Rear end of a servo motor. Distances run rearward from its front joint; x and y from the axis.
- Front: 80 H7 register, 5.5 deep; M5 threads at 45° on a 90 circle; 3 mm dowel at −22, −40; O-ring 77 x 1.5. The M5 screws pass outside this O-ring, with copper sealing rings, 9 across and 1 thick, under their heads.
- Brake, 56 across: flat face at 22, M4 threads at 45° on a 48 circle, 35 mm pilot 2 long. Its armature turns. Its two leads leave the flat face at 0, −25 and end in a socket, 4 x 5.6, that goes through to the rear.
- Bearing 35 x 11, from 24.3; 59 N radial, 140 N rearward.
- Resolver: 37 mm rim, 3 thick, from 38.3, turned to set, then clamped by three M2.5 claws.
- Connector on top at 14, x 13: seat 47.5 high, M2.5 on a 19.8 square; O-ring 18 x 1.5 under its base.
- Encoder housing at 55, on a 0.5 gasket: spigot 89.9 x 3; M3 at ±42, ±28.5; dowel at −28.5, −42; M3.5 on a 79 square.
- Two plugs, 4 x 5.6, and an M4 earth lug come through from the front.
- IP64; 5,000 yearly.

So many seats at different depths suit a die casting in A380, turned where parts fit. One 5 mm wall carries the lot: the brake bolts to its front, the bearing sits in its boss and the resolver goes in from behind. A shoulder 3 thick separates those two; 140 N over its 35 mm root circle is only 0.4 MPa.

The resolver's rim stands 0.15 proud of the boss, so the claws bear on the rim. I add a fourth small boss for a plug holder and one for the earth screw.

The brake lies in a chamber with a flat top, 29 above the axis, 1 mm or more clear of the armature. Above this guard a slot about 15 wide passes the plugs and lug.

The walls taper from 98 across at the rear to 95.6 in front. Under the connector the wall is about 4 thick, and its blind screw holes are nearly 6 deep, so two ribs back them.

The part in CadQuery (millimetres):

```python
"""Rear housing.

z = 0 is the front joint and z points forward, so distances rearward are negative here; y is up.
HOUSING_AT, REAR_AT, BRAKE_AT, REAR_BEARING_AT, REAR_BEARING_END and the last figure of RESOLVER_ELBOW (the connector on top)
count from the motor's mounting face, 206 in front of this joint.
"""

from math import atan2, cos, degrees, hypot, radians, sin, sqrt, tan
import cadquery as cq

SHIELD_L = 51
HOUSING_L = 155
REAR_L = 55
HOUSING_AT = -SHIELD_L
REAR_AT = HOUSING_AT - HOUSING_L
STOCK = 0.5  # on machined faces
DRAFT = 1.5  # degrees, inside
BLEND, ROOT_R = 1.5, 0.8
LEAD_IN = 0.5
SPIGOT_PLAY = 0.04
DIAGONALS = (45, 135, 225, 315)
M2_5 = (2.5, 0.45)
M3 = (3, 0.5)
M3_5 = (3.5, 0.6)
M4 = (4, 0.7)
M4_CLEAR = 4.5
M5_CLEAR = 5.5
FRAME = 90
CORNER_D = 120
REGISTER_D = 80
SPIGOT_L = 5
ORING_GROOVE_D = 77.7
ORING_GROOVE_W = 2
ORING_AT = 2.5
REAR_SCREW_CIRCLE = 90
DOWEL_D, DOWEL_L, DOWEL_IN, DOWEL_SEAT, DOWEL_HOLE = 3, 8, 5, 2.98, 3.3
REAR_DOWEL = (-22, -40)
DOWEL_HOLE_L, REAM_STOCK = DOWEL_L - DOWEL_IN + 0.5, 0.2
FACET_ANGLE, FACET_R = 16, 4
REAR_FRONT = (47.8, 53.8, 59.7)
WIDEST = (49, 54.5, 60.4)
ROOM_FLATS, ROOM_DIAGONAL, ROOM_R = 89, 105, 6
SEAM_D = 90
SEAM_L = 3
COVER_SCREW_SQUARE, COVER_THREAD_L = 79, 10
CASE_SCREWS, CASE_DOWEL = [(i * 42, j * 28.5) for i in (1, -1) for j in (1, -1)], (-28.5, -42)  # hold the encoder housing from inside
CASE_BOSS_D = 6
CASE_BOSS_BLEND = 2.5
CASE_THREAD_L = 8
REAR_FLOOR = 5.5
CHAMBER_D, CHAMBER_OUTSIDE = 68, 74  # round the brake
BRAKE_SEAT, BRAKE_SEAT_D, BEARING_WALL = -22, 57.6, 5  # the brake is bolted flat on this seat
REAR_BOSS_D, SHOULDER_BORE, SHOULDER_T = 44, 30, 3
RESOLVER_RIM, RIM_PROUD = 3, 0.15  # the rim stands proud of the boss, so that the claws bear on it
BRAKE_SCREW_CIRCLE, BRAKE_SPOT_D = 48, 7.5
BRAKE_LEAD_CIRCLE, BRAKE_LEAD_ANGLE = 50, 270  # a hole of the spots' size passes the socket on the brake's leads, and the brake covers all but a sliver 0.75 wide
CLAMP_CIRCLE, CLAMP_ANGLES, CLAMP_BOSS_D, CLAMP_THREAD_L = 48, (90, 210, 330), 6.5, 5
HOLDER_ANGLE = 10  # a fourth boss, for the holder of the two lead sockets
EARTH_CIRCLE, EARTH_ANGLE, EARTH_BOSS_D, EARTH_THREAD_L = 56, 170, 8, 8.5  # behind the bearing wall
GUARD_AT, GUARD_T, GUARD_DRAFT = 29, 2, 1  # the chamber's flat top, between the leads and the turning armature
LEAD_WAY, LEAD_WAY_AT = (15, 5.6), 34.1  # the window above it, which passes plugs and earth lug
PAD_UNDERSIDE, PAD_RIB_W, PAD_R = 40.7, 5.5, 4
RESOLVER_ELBOW = (13, 47.5, -220)
BASE_HOLES = 19.8
SIGNAL_HOLE = 13
ELBOW_THREAD_L = 4.2
REAR_BEARING = (15, 35, 11, 21.4)  # 6202
SHIM_T = 0.3
BORE_FIT = 0.01
BRAKE_D = 56
BRAKE_PILOT_L = 2
BRAKE_AT = REAR_AT + BRAKE_SEAT
REAR_BEARING_AT = BRAKE_AT - BRAKE_PILOT_L - SHIM_T
REAR_BEARING_END = REAR_BEARING_AT - REAR_BEARING[2]
RESOLVER_SEAT = REAR_BEARING_END - REAR_AT - SHOULDER_T
REAR_BOSS_END = RESOLVER_SEAT - RESOLVER_RIM + RIM_PROUD
RESOLVER_D = 37


def polar(radius, angle):
    return radius * cos(radians(angle)), radius * sin(radians(angle))


def on_circle(diameter, angles=DIAGONALS):
    return [polar(diameter / 2, a) for a in angles]


def on_square(side, x=0, y=0):
    return [(x + i * side / 2, y + j * side / 2) for i, j in ((1, 1), (-1, 1), (-1, -1), (1, -1))]


def drafted(depth, angle=DRAFT):
    """What a diameter gains or loses by draft over this depth."""
    return 2 * abs(depth) * tan(radians(angle))


def half_section(*points):
    """A section to revolve about z, from (diameter, z) or (diameter, z, corner radius)."""
    outline = [(p[0] / 2, p[1]) for p in points]
    section = cq.Sketch().polygon([*outline, outline[0]])
    for d, z, radius in (p for p in points if len(p) == 3):
        section = section.reset().vertices(cq.selectors.NearestToPointSelector((d / 2, z, 0))).fillet(radius)
    return cq.Workplane("XZ").placeSketch(section.reset())


def octagon(flats, diagonal, z, radius):
    """A plate 1 thick, with its top at z."""
    plane = front_face(z)
    turned = cq.Workplane(plane).rect(diagonal, diagonal).extrude(-1).rotate((0, 0, 0), (0, 0, 1), 45)
    return cq.Workplane(plane).rect(flats, flats).extrude(-1).intersect(turned).edges("|Z").fillet(radius)


def faceted_points(distances):
    """The sixteen corners of the rear castings' outline."""
    flat, facet, corner = distances
    c, s = polar(1, FACET_ANGLE)
    crease = (facet - flat * c) / s
    x = (facet - corner * sqrt(2) * s) / (c - s)
    y = corner * sqrt(2) - x
    quarter = [(flat, crease), (x, y), (y, x), (crease, flat)]
    return [p for turn in (lambda a, b: (a, b), lambda a, b: (-b, a), lambda a, b: (-a, -b), lambda a, b: (b, -a)) for p in (turn(*q) for q in quarter)]


def faceted(distances, z):
    outline = cq.Wire.makePolygon([cq.Vector(x, y, z) for x, y in faceted_points(distances)], close=True)
    return outline.fillet2D(FACET_R, outline.Vertices())


def discs(diameter, places, plane):
    return cq.Workplane(plane).pushPoints(places).circle(diameter / 2)


def drill_depth(thread, length):
    return length + 3 * thread[1]


def blind_holes(diameter, length, places, plane, core_d=None, core_l=None):
    """Holes that go in against the plane's normal: a thread or reamed bore, and the drill's hole and point under it."""
    core_d, core_l = core_d or diameter, core_l or length
    under = [(core_d, -length), (core_d, -core_l)] if core_l > length else []
    hole = half_section((0, 1), (diameter, 1), (diameter, -length), *under, (0, -core_l - core_d / 2 * tan(radians(20)))).revolve().val()
    return cq.Workplane(plane).pushPoints(places).eachpoint(lambda at: hole.moved(at), True)


def tapped_holes(thread, length, places, plane):
    return blind_holes(thread[0], length, places, plane, thread[0] - thread[1], drill_depth(thread, length))


def front_face(z):
    return cq.Plane((0, 0, z), (1, 0, 0), (0, 0, 1))


def back_face(z):
    """Looks rearward; its y is the piece's -y."""
    return cq.Plane((0, 0, z), (1, 0, 0), (0, 0, -1))


def top_face(elbow, station):
    """The seat of an elbow on the piece that starts at this station; its y is the piece's -z."""
    across, height, at = elbow
    return cq.Plane((across, height, at - station), (1, 0, 0), (0, 1, 0))


def flipped(places):
    return [(x, -y) for x, y in places]


def spigot_outline(way, face):
    """From the joint face to the end of a shield's spigot, with its O-ring groove."""
    d, near, far = REGISTER_D - SPIGOT_PLAY, ORING_AT - ORING_GROOVE_W / 2, ORING_AT + ORING_GROOVE_W / 2
    steps = [(d, 0), (d, near), (ORING_GROOVE_D, near), (ORING_GROOVE_D, far), (d, far), (d, SPIGOT_L - LEAD_IN), (d - 2 * LEAD_IN, SPIGOT_L)]
    return [(a, face + way * b) for a, b in steps]


def new_edges(body, *parts):
    """The edges of a body that none of its parts had: those where the parts meet."""
    old = cq.Compound.makeCompound([e for part in parts for e in part.edges().vals()])
    return [e for e in body.edges().vals() if cq.Vertex.makeVertex(*e.positionAt(0.5).toTuple()).distance(old) > 1e-3]


def cast_room(mouth, floor, elbow, pad_end, bosses):
    """The room that the rear core leaves in a casting, with two ribs under the elbow's screws, and bosses up its walls."""
    plate = octagon(ROOM_FLATS, ROOM_DIAGONAL, mouth, ROOM_R)
    for x, y in bosses:
        plate = plate.cut(
            cq.Workplane(front_face(mouth))
            .center(1.1 * x, 1.1 * y)
            .slot2D(0.2 * hypot(x, y) + CASE_BOSS_D, CASE_BOSS_D, degrees(atan2(y, x)))
            .extrude(-1)
        )
    room = (
        cq.Workplane(front_face(mouth))
        .add(plate.faces(">Z").wires())
        .toPending()
        .offset2D(-CASE_BOSS_BLEND)  # in and out again: this blends the bosses into the walls
        .offset2D(CASE_BOSS_BLEND)
        .extrude(floor - mouth, taper=DRAFT)
        .faces(">Z")
        .edges()
        .fillet(ROOT_R)
    )
    rib_section = (
        cq.Sketch()
        .push([(elbow[0] + side * BASE_HOLES / 2, PAD_UNDERSIDE + 5) for side in (1, -1)])
        .rect(PAD_RIB_W, 10)
        .reset()
        .vertices()
        .fillet(BLEND)
        .reset()
    )
    ribs = cq.Workplane(front_face(pad_end)).placeSketch(rib_section).extrude(floor - pad_end + 1, taper=-1)
    ribbed = room.cut(ribs)
    return ribbed.newObject(new_edges(ribbed, room, ribs)).fillet(0.6)


def above(*points):
    """All that lies above a line of (y, z), across the motor."""
    outline = [*points, (FRAME, points[-1][1]), (FRAME, points[0][1])]
    return cq.Workplane("YZ").polyline(outline).close().extrude(FRAME / 2, both=True)


def rear_housing_casting():
    back, nose, floor = -REAR_L - STOCK, SPIGOT_L + STOCK, -REAR_FLOOR
    wall_front, wall_back, boss_end = BRAKE_SEAT - STOCK, BRAKE_SEAT - BEARING_WALL, REAR_BOSS_END - STOCK
    shoulder, seat = REAR_BEARING_END - REAR_AT + STOCK, RESOLVER_SEAT - STOCK
    spigot, bearing, throat, resolver = REGISTER_D + 2 * STOCK, REAR_BEARING[1] - 2 * STOCK, SHOULDER_BORE - 2 * STOCK, RESOLVER_D - 2 * STOCK
    guard_back = GUARD_AT + GUARD_T
    # spigot, the wall round the brake, and the bearing's boss
    shell = half_section(
        (0, nose), (spigot, nose), (spigot + 0.4, STOCK, ROOT_R), (spigot + 3, STOCK), (spigot + 3, floor), (CHAMBER_OUTSIDE + drafted(wall_back - floor), floor, BLEND),
        (CHAMBER_OUTSIDE, wall_back, 3), (REAR_BOSS_D + drafted(boss_end - wall_back, 2), wall_back, BLEND), (REAR_BOSS_D, boss_end), (0, boss_end),
    ).revolve()
    shell = shell.cut(above((guard_back + drafted(wall_back - floor) / 2, floor), (guard_back, wall_back)))
    chamber = half_section(
        (0, nose), (CHAMBER_D, nose), (CHAMBER_D - drafted(nose - wall_front), wall_front, 1), (BRAKE_D + 1.5, wall_front), (BRAKE_D, BRAKE_SEAT + STOCK),
        (bearing, BRAKE_SEAT + STOCK), (bearing - drafted(shoulder - BRAKE_SEAT), shoulder, ROOT_R), (throat, shoulder), (throat - 0.3, seat),
        (resolver - 0.3, seat, ROOT_R), (resolver, boss_end), (0, boss_end),
    ).revolve()
    chamber = chamber.cut(above((GUARD_AT + drafted(nose - wall_front, GUARD_DRAFT) / 2, nose), (GUARD_AT, wall_front)))

    casting = (
        cq.Workplane(obj=cq.Solid.makeLoft([faceted(REAR_FRONT, STOCK), faceted(WIDEST, back)], True))
        .cut(cast_room(back, floor, RESOLVER_ELBOW, RESOLVER_ELBOW[2] - REAR_AT - 15, [*CASE_SCREWS, CASE_DOWEL]))
        .union(shell)
    )
    bosses = cq.Workplane(front_face(boss_end))
    for circle, angle, d in (*[(CLAMP_CIRCLE, a, CLAMP_BOSS_D) for a in (*CLAMP_ANGLES, HOLDER_ANGLE)], (EARTH_CIRCLE, EARTH_ANGLE, EARTH_BOSS_D)):
        reach = (circle - REAR_BOSS_D) / 2 + 1
        bosses = bosses.pushPoints([polar((circle - reach) / 2, angle)]).slot2D(reach + d, d, angle)
    bosses = bosses.extrude(wall_back - boss_end + 1, taper=-2)
    bossed = casting.union(bosses)
    roots = [e for e in new_edges(bossed, casting, bosses) if e.Center().z > boss_end + 0.1]
    return (
        bossed.newObject(roots)
        .fillet(ROOT_R)
        .cut(chamber)
        .cut(cq.Workplane(front_face(nose)).center(0, LEAD_WAY_AT).slot2D(*LEAD_WAY).extrude(floor - nose, taper=DRAFT))
        .cut(discs(M4[0] - 1, on_circle(EARTH_CIRCLE, [EARTH_ANGLE]), front_face(boss_end)).extrude(EARTH_THREAD_L, taper=DRAFT))
    )


def rear_housing_bores():
    """The fixed bearing's seat and shoulder, then the resolver's seat, from the front."""
    bearing, shoulder, seat = REAR_BEARING[1] + BORE_FIT, REAR_BEARING_END - REAR_AT, RESOLVER_SEAT
    return ([(bearing + 2 * LEAD_IN, BRAKE_SEAT), (bearing, BRAKE_SEAT - LEAD_IN), (bearing, shoulder), (SHOULDER_BORE, shoulder)],
            [(SHOULDER_BORE, seat), (RESOLVER_D, seat), (RESOLVER_D, REAR_BOSS_END + LEAD_IN), (RESOLVER_D + 2 * LEAD_IN, REAR_BOSS_END)])


def seam_register(back):
    return [(SEAM_D, back + SEAM_L), (SEAM_D, back + LEAD_IN), (SEAM_D + 2 * LEAD_IN, back)]


def pad(elbow, station, height, width, length, across=0, along=0):
    return cq.Workplane(top_face(elbow, station)).center(across, along).rect(width, length).extrude(height).edges("|Y").fillet(PAD_R)


REAR_PAD = (40, 40, 5, -5)

beyond, seat = CORNER_D + 10, top_face(RESOLVER_ELBOW, REAR_AT)
bearing, resolver = rear_housing_bores()
wall = front_face(BRAKE_SEAT - BEARING_WALL)
housing = (
    rear_housing_casting()
    .cut(half_section((beyond, 0), *spigot_outline(1, 0), (0, SPIGOT_L), (0, SPIGOT_L + 1), (beyond, SPIGOT_L + 1)).revolve())
    .cut(half_section((0, BRAKE_SEAT + 1), (BRAKE_SEAT_D, BRAKE_SEAT + 1), (BRAKE_SEAT_D, BRAKE_SEAT), *bearing, *resolver,
                      (CHAMBER_D, REAR_BOSS_END), (CHAMBER_D, REAR_BOSS_END - 1), (0, REAR_BOSS_END - 1)).revolve())
    .cut(half_section((0, -REAR_L + SEAM_L), *seam_register(-REAR_L), (beyond, -REAR_L), (beyond, -REAR_L - 1), (0, -REAR_L - 1)).revolve())
    .cut(discs(M5_CLEAR, on_circle(REAR_SCREW_CIRCLE), front_face(0)).extrude(-REAR_FLOOR))
    .cut(blind_holes(DOWEL_HOLE, DOWEL_HOLE_L, [REAR_DOWEL], front_face(0)))
    .cut(tapped_holes(M4, EARTH_THREAD_L, flipped(on_circle(EARTH_CIRCLE, [EARTH_ANGLE])), back_face(REAR_BOSS_END)))
    .cut(discs(M4_CLEAR, on_circle(BRAKE_SCREW_CIRCLE), wall).extrude(BEARING_WALL))
    .cut(discs(BRAKE_SPOT_D, on_circle(BRAKE_SCREW_CIRCLE), wall).extrude(-15))
    .cut(discs(BRAKE_SPOT_D, on_circle(BRAKE_LEAD_CIRCLE, [BRAKE_LEAD_ANGLE]), front_face(BRAKE_SEAT)).extrude(REAR_BOSS_END - BRAKE_SEAT))
    .cut(tapped_holes(M2_5, CLAMP_THREAD_L, flipped(on_circle(CLAMP_CIRCLE, (*CLAMP_ANGLES, HOLDER_ANGLE))), back_face(REAR_BOSS_END)))
    .cut(tapped_holes(M3, CASE_THREAD_L, CASE_SCREWS, back_face(-REAR_L)))
    .cut(blind_holes(DOWEL_SEAT, DOWEL_IN, flipped([CASE_DOWEL]), back_face(-REAR_L), DOWEL_D - REAM_STOCK, DOWEL_IN + 1))
    .cut(tapped_holes(M3_5, COVER_THREAD_L, on_square(COVER_SCREW_SQUARE), back_face(-REAR_L)))
    .cut(pad(RESOLVER_ELBOW, REAR_AT, 2, *REAR_PAD))
    .cut(discs(SIGNAL_HOLE, [(0, 0)], seat).extrude(-8))
    .cut(tapped_holes(M2_5, ELBOW_THREAD_L, on_square(BASE_HOLES), seat))
)

result = housing
```
